This block carries the gas passages of a small high-purity shut-off valve; 5,000 are needed a year. Heights are from the centre of its base. The line axis is at 11.2 mm, where tubes of 8.4 mm outside and 6.6 mm bore are joined leak-tight 15.25 mm either side of centre. A nut with an 18.6 mm rear end slides along each tube and must reach 2.5 mm inside that joint plane. A plastic seat ring, 8.48 mm across, stands with its underside at 31.0 and its crest at 34.1. Two 23 mm diaphragms are clamped at 34.0 with up to 15 kN. The bonnet above has a 23.08 mm pilot and two keys, 4.8 mm wide, 11.75 to 12.85 mm from the axis, reaching down to 29.4. An M27 x 1 nut comes down to 24.8. Two M5 screws enter the base 25.4 mm apart on a diagonal. The gas is dry chlorine, hydrogen or inert gas, from vacuum to 8.6 bar.

Chlorine and leak-tight tube joints call for 316L, so I turn the body from remelted bar and mill it 30.5 mm square. The clamping land, 20 to 21 mm in diameter, and the 8.4 mm seat pocket are cut in one chucking, so seat and diaphragm share an axis.

The inlet riser is central and the outlet riser 7.5 mm off centre, both 4 mm, with 3.5 mm of steel between them. Each drilling runs 1 mm past the other's axis, so they meet fully.

A ring recess, 19.2 mm across and 2.5 mm deep, takes the sliding nut. It leaves a weld stub with a 0.9 mm wall that matches the tube. A lip 0.4 mm thick and 0.7 mm high is staked inward to hold the seat, which also has 0.08 mm of press fit. Two 5 mm keyways in the threaded boss take the bonnet's keys.

CAD program (FreeCAD, mm):

```python
"""Body. With no tuck the lip stands upright, as it does until the seat is in."""

import FreeCAD as App
import Part
from FreeCAD import Vector
from math import radians, tan

LEAD = 0.75  # chamfer at the start of a thread
PLAY = 0.08  # on the diameter of steel pieces that slide or spigot
RELIEF = 2
RELIEF_UNDER = 1.5
POINT = 140  # drill point angle
TUBE_BORE = 4.6
WELD_D, WELD_BORE, WELD_L, FLARE = 8.4, 6.6, 1.5, 60  # weld ends: wall 0.9, and the nut clears the crown
BODY_AF, BODY_D, BODY_H, BODY_FACE_D, BODY_BEVEL = 30.5, 38.1, 22.4, 30.2, 2.2
PORT_Z = BODY_H / 2
BOSS_THREAD, BOSS_TOP = 27, 32  # M27 x 1
KEY_W, KEYWAY_L = 5, 3  # two keyways hold the bonnet against turning on the diaphragms
BEAD_D, BEAD_Z, BEAD_FALL = 21, 34, 0.2  # sealing land, and the slope that centres the rim
CHAMBER_D, CHAMBER_Z = 20, 32.7
LIP_T, LIP_H, LIP_TUCK = 0.4, 0.7, 0.2  # staked inward over the seat
ORIFICE, OUTLET_X, OVERRUN = 4, 7.5, 1  # each passage runs a little past the other's axis
PORTS = ((-1, 0), (1, OUTLET_X))  # inlet and outlet: side of the body, x of the riser
TREPAN_D, TREPAN_DEPTH = 19.2, 2.5  # round the weld stub; takes the nut's rear end when it slides back
MOUNT_THREAD, MOUNT_PITCH, MOUNT_CIRCLE, MOUNT_ANGLE = 5, 0.8, 25.4, 45  # two M5
MOUNT_THREAD_L, MOUNT_DEPTH = 7, 9.5
MOUNTS = [App.Rotation(Vector(0, 0, 1), MOUNT_ANGLE + turn).multVec(Vector(MOUNT_CIRCLE / 2, 0, 0))
          for turn in (0, 180)]
ARROW_HALF = [(8.2, 0), (3.2, 2.8), (3.2, 1.25), (-3, 1.25), (-4.8, 2.8), (-7.6, 2.8), (-5.6, 0)]
ARROW = ARROW_HALF + [(x, -y) for x, y in ARROW_HALF[-2:0:-1]]
ARROW_LINE, ARROW_DEPTH = 0.25, 0.12
SEAT_D = 8.4
SEAT_H = 3.1
SEAT_RISE = 0.1
FOIL_D = 23
RIM_BREAK = 0.2
SEAT_Z = BEAD_Z + SEAT_RISE - SEAT_H
FLARE_L = (WELD_BORE - TUBE_BORE) / 2 / tan(radians(FLARE / 2))
PILOT_BORE = FOIL_D + PLAY


def turned(*corners):
    """A piece turned about Z, from the (diameter, height) corners of its half section."""
    points = [Vector(d / 2, 0, z) for d, z in corners]
    section = Part.Face(Part.makePolygon(points + points[:1]))
    return section.revolve(Vector(0, 0, 0), Vector(0, 0, 1), 360)


def point_length(d):
    return d / 2 / tan(radians(POINT / 2))


tuck = LIP_TUCK

neck, lip_d, lip_top = BOSS_THREAD - RELIEF_UNDER, SEAT_D + 2 * LIP_T, CHAMBER_Z + LIP_H
body = turned((0, 0), (BODY_FACE_D, 0), (BODY_D, BODY_BEVEL), (BODY_D, BODY_H - BODY_BEVEL),
              (BODY_FACE_D, BODY_H), (neck, BODY_H), (neck, BODY_H + RELIEF), (BOSS_THREAD, BODY_H + RELIEF),
              (BOSS_THREAD, BOSS_TOP - LEAD), (BOSS_THREAD - 2 * LEAD, BOSS_TOP),
              (FOIL_D, BOSS_TOP), (FOIL_D, BEAD_Z - BEAD_FALL), (BEAD_D, BEAD_Z),
              (CHAMBER_D, BEAD_Z), (CHAMBER_D, CHAMBER_Z), (lip_d, CHAMBER_Z), (lip_d - 2 * tuck, lip_top),
              (SEAT_D - 2 * tuck, lip_top), (SEAT_D, CHAMBER_Z),
              (SEAT_D, SEAT_Z + RIM_BREAK), (SEAT_D - 2 * RIM_BREAK, SEAT_Z),  # fills the room behind the seat's lead-in
              (0, SEAT_Z))
body = body.common(Part.makeBox(BODY_AF, BODY_AF, BEAD_Z, Vector(-BODY_AF / 2, -BODY_AF / 2, 0)))

for side, riser_x in PORTS:
    # both ports are laid out on the +x side, then turned to their own
    turn = App.Placement(Vector(0, 0, 0), App.Rotation(Vector(0, 0, 1), 0 if side > 0 else 180))
    reach = side * riser_x
    port = turn * App.Placement(Vector(BODY_AF / 2, 0, PORT_Z), App.Rotation(Vector(0, 1, 0), -90))
    riser = turn * App.Placement(Vector(reach, 0, CHAMBER_Z), App.Rotation(Vector(1, 0, 0), 180))

    trepan = turned((WELD_D, 0), (TREPAN_D, 0), (TREPAN_D, TREPAN_DEPTH), (WELD_D, TREPAN_DEPTH))
    body = body.cut(trepan.transformed(port.toMatrix()))

    depth = BODY_AF / 2 - reach + OVERRUN
    bore = turned((0, 0), (WELD_BORE, 0), (WELD_BORE, WELD_L), (TUBE_BORE, WELD_L + FLARE_L),
                  (TUBE_BORE, depth), (0, depth + point_length(TUBE_BORE)))
    body = body.cut(bore.transformed(port.toMatrix()))

    depth = CHAMBER_Z - PORT_Z + OVERRUN
    orifice = turned((0, 0), (ORIFICE, 0), (ORIFICE, depth), (0, depth + point_length(ORIFICE)))
    body = body.cut(orifice.transformed(riser.toMatrix()))

    # keyway
    x, y = side * PILOT_BORE / 2, KEY_W / 2
    low, high = BOSS_TOP - KEYWAY_L, BOSS_TOP + KEYWAY_L
    end = Part.Arc(Vector(x, -y, low), Vector(x, 0, low - y), Vector(x, y, low)).toShape()
    sides = Part.makePolygon([Vector(x, y, low), Vector(x, y, high), Vector(x, -y, high), Vector(x, -y, low)])
    keyway = Part.Face(Part.Wire([end] + sides.Edges))
    body = body.cut(keyway.extrude(Vector(side * (BOSS_THREAD - FOIL_D), 0, 0)))

core = MOUNT_THREAD - MOUNT_PITCH
for mount in MOUNTS:
    hole = turned((0, 0), (MOUNT_THREAD, 0), (MOUNT_THREAD, MOUNT_THREAD_L), (core, MOUNT_THREAD_L),
                  (core, MOUNT_DEPTH), (0, MOUNT_DEPTH + point_length(core)))
    body = body.cut(hole.translated(mount))

# flow arrow
points = [Vector(x, -BODY_AF / 2, PORT_Z + y) for x, y in ARROW]
arrow = Part.Face(Part.makePolygon(points + points[:1]))
outer = arrow.makeOffset2D(ARROW_LINE / 2).extrude(Vector(0, ARROW_DEPTH, 0))
inner = arrow.makeOffset2D(-ARROW_LINE / 2).extrude(Vector(0, ARROW_DEPTH, 0))
body = body.cut(outer.cut(inner))

result = body.removeSplitter()
Part.show(result)
```
